At the far end of a twin-piston air actuator, one cover has to seal the body and also swap the air over. Two 3 mm passages arrive at y ±18.5, z 27.8, and two 15 mm bores, coned out to 16.2 mm at their mouths, end at y ±12, z 15.5 (from the centreline and underside; the body is 50 x 34 mm). The passage on each side must feed the bore on the opposite side. The two circuits carry up to 1 MPa in turn and may not leak into each other.

Four M3 bolts with heads 5.5 mm across and 3 mm high clamp the cover, at ±8.25, 27 and ±12, 3.8. Two 2 mm dowels at ±6.5, 4 stand 3 mm out of the body. Round 4 mm switches slide in past the cover at y ±22.5, z 9 and 22. Thickness: 12 mm at most, nothing standing proud. Yearly need: 3,000.

The crossing decides this part. The long ducts are all straight drillings in one plane, 4.25 mm behind the joint face, so a 9.5 mm plate of 6061-T6 holds them. It is milled from flat bar and drilled from the edges.

One circuit comes down from the top edge to a 3 mm cross drilling at z 15.5. The other uses a riser from the underside and a cross drilling at z 9, which starts in the floor of a switch notch. Each cross drilling passes 2 mm behind the O-ring groove of the other circuit's bore. The upper one's ball seat leaves 1.8 mm of metal there. The circuits are closest at the joint face, where 1.7 mm parts each bore's groove from that of the passage beside it. Each of the four mouths has a 3.47 mm seat for a pressed 3.5 mm ball.

Counterbores 3.2 mm deep sink the bolt heads and leave 6.3 mm of plate beneath them. O-ring grooves 0.75 mm deep squeeze 1 mm cord by 25%.

CAD program (build123d, mm):

```python
"""Rear cover."""

from math import radians, tan
from build123d import *

CLEAR_M3 = 3.4
WIDTH = 50
HEIGHT = 34
COVER_T = 9.5
CORNER = 1.2
AXIS_Z = 15.5  # height of the bores
SWITCH_PITCH = 13
SWITCH_Y = 22.5
SWITCH_D = 4.2
BORE_Y = 12
TIES = [(s * y, z) for y, z in ((8.25, 27), (BORE_Y, 3.8)) for s in (-1, 1)]  # the four M3 bolts
TIE_CB_D = 6
TIE_CB_DEPTH = 3.2
DOWELS = [(s * 6.5, 4) for s in (-1, 1)]  # locate the cover
PIN_DEPTH = 3.6
PIN_SLIP_D = 2.05
PORT_Z = 27.8
PASSAGE_Y = 18.5
DUCT_X, RISER_D, RISER_Y, RISER_L, LINK_D = 4.25, 2.5, 17.75, 28.5, 2  # long ducts in one plane, and links from them to the joint face
CROSS_D, CROSS_LINK_Y, CROSS_LINK_Z = 3, 8, 10  # across the rear cover
BALL_SEAT_D = 3.47
BALL_SEAT_DEPTH = 4
CORD, BORE_RING_D, PASSAGE_RING_D, GLAND_W, GLAND_DEPTH = 1, 16.5, 4, 1.5, 0.75  # O-rings
UP, DOWN = (Align.CENTER, Align.CENTER, Align.MIN), (Align.CENTER, Align.CENTER, Align.MAX)
SIDES = (-1, 1)
SWITCHES = [(s * SWITCH_Y, AXIS_Z + t * SWITCH_PITCH / 2) for s in SIDES for t in SIDES]


def facing(at, normal):
    """A place whose z axis points out of a face."""
    return Plane(at, z_dir=normal).location


def drilled(d, depth, flat=False):
    """A hole down from z = 0 with a 118 degree point, or a flat floor."""
    with BuildPart() as hole:
        Cylinder(d / 2, depth, align=DOWN)
        if not flat:
            with Locations((0, 0, -depth)):
                Cone(0, d / 2, d / 2 / tan(radians(59)), align=DOWN)
    return hole.part


def cover_blank(way):
    """The plate with its switch notches, O-ring glands and dowel holes. The joint face is x = 0 and the metal lies toward way."""
    with BuildPart() as cover:
        with BuildSketch(Plane.YZ) as outline:
            Rectangle(WIDTH, HEIGHT, align=(Align.CENTER, Align.MIN))
            chamfer(outline.vertices().group_by(Axis.Y)[0], CORNER)
            with Locations(*[(y / SWITCH_Y * WIDTH / 2, z) for y, z in SWITCHES]):
                SlotCenterToCenter(WIDTH - 2 * SWITCH_Y, SWITCH_D, mode=Mode.SUBTRACT)
        extrude(amount=way * COVER_T)
        with BuildSketch(Plane.YZ):  # O-ring glands
            with Locations(*[(s * BORE_Y, AXIS_Z) for s in SIDES]):
                Circle(BORE_RING_D / 2 + CORD)
                Circle(BORE_RING_D / 2 + CORD - GLAND_W, mode=Mode.SUBTRACT)
            with Locations(*[(s * PASSAGE_Y, PORT_Z) for s in SIDES]):
                Circle(PASSAGE_RING_D / 2 + CORD)
        extrude(amount=way * GLAND_DEPTH, mode=Mode.SUBTRACT)
        with Locations(*[facing((0, y, z), (-way, 0, 0)) for y, z in DOWELS]):
            add(drilled(PIN_SLIP_D, PIN_DEPTH), mode=Mode.SUBTRACT)
    return cover.part


FLOOR_Y, LOW_Z = SWITCH_Y - SWITCH_D / 2, AXIS_Z - SWITCH_PITCH / 2
REAR_DUCTS = [((DUCT_X, WIDTH / 2, AXIS_Z), (0, 1, 0), CROSS_D, WIDTH / 2 + CROSS_LINK_Y),
              ((DUCT_X, FLOOR_Y, LOW_Z), (0, 1, 0), CROSS_D, FLOOR_Y + RISER_Y),
              ((DUCT_X, RISER_Y, HEIGHT), (0, 0, 1), RISER_D, HEIGHT - AXIS_Z),
              ((DUCT_X, -RISER_Y, 0), (0, 0, -1), RISER_D, RISER_L)]
REAR_LINKS = [((0, y, z), (-1, 0, 0), LINK_D, DUCT_X)
              for y, z in ((-CROSS_LINK_Y, AXIS_Z), (BORE_Y, CROSS_LINK_Z), (RISER_Y, PORT_Z), (-RISER_Y, PORT_Z))]


def air_ways(ducts, links):
    with BuildPart() as ways:
        for at, normal, d, depth in ducts + links:
            with Locations(facing(at, normal)):
                add(drilled(d, depth))
        with Locations(*[facing(*duct[:2]) for duct in ducts]):
            add(drilled(BALL_SEAT_D, BALL_SEAT_DEPTH))
            Cylinder(BALL_SEAT_D / 2, SWITCH_D / 2, align=UP)  # opens a seat that starts in a notch's round floor
    return ways.part


with BuildPart() as cover:
    add(cover_blank(1))
    with Locations(*[facing((COVER_T, y, z), (1, 0, 0)) for y, z in TIES]):
        CounterBoreHole(CLEAR_M3 / 2, TIE_CB_D / 2, TIE_CB_DEPTH)
    add(air_ways(REAR_DUCTS, REAR_LINKS), mode=Mode.SUBTRACT)

result = cover.part
```
